The oil-filled gear case of a truck's drive wheel is closed by a round lid, which also holds a shaft bearing. Choose the screw for it: six per truck, 600 a year.

The lid's flange is 10 mm thick, with 6.6 mm holes on a 181 mm circle. Its outer face is flat out to a diameter of 192 mm, then chamfered. The case is cast iron, tapped M6, and its holes are 21 mm deep from the joint.

Wheel side forces and the bearing can push the lid outward with 10 kN in all. The truck runs indoors over dusty concrete. A fitter reaches the screws from straight in front, and the lid comes off only for an overhaul.

Six screws share 10 kN, so 1.7 kN each, or 83 MPa on the M6 stress area of 20 mm². A standard cold-headed steel screw does that; at 600 a year there is no case for a special one.

The flat face decides the head. From the hole circle to its edge is 96 − 90.5 = 5.5 mm. A hexagon head with 10 mm flats reaches 5.8 mm at its corners and would hang over the chamfer. A cylindrical head, 10 mm across, sits wholly on the flat. Its 5 mm hexagon socket suits a key from straight in front.

The length is 25 mm: 10 mm through the lid and 15 mm into the iron, two and a half diameters. The hole is 21 mm deep, so the tip stops 6 mm short of the bottom and the head always clamps first. This is ISO 4762, M6 × 25.

The part in CadQuery (millimetres):

```python
"""Lid screw."""

import math
import cadquery as cq

d, length = 6, 25
across, key = 10, 5

shank = [(0, -length), (d / 2 - 0.6, -length), (d / 2, 0.6 - length)]
head = [(d / 2, 0), (across / 2, 0), (across / 2, 0.9 * d), (across / 2 - 0.1 * d, d), (0, d)]

screw = cq.Workplane("XZ").polyline(shank + head).close().revolve(360, (0, 0), (0, 1))

hexagon = (
    cq.Workplane("XY", origin=(0, 0, 0.45 * d))
    .polygon(6, key / math.cos(math.radians(30)))
    .extrude(d - 0.45 * d)
)

result = screw.cut(hexagon)
```
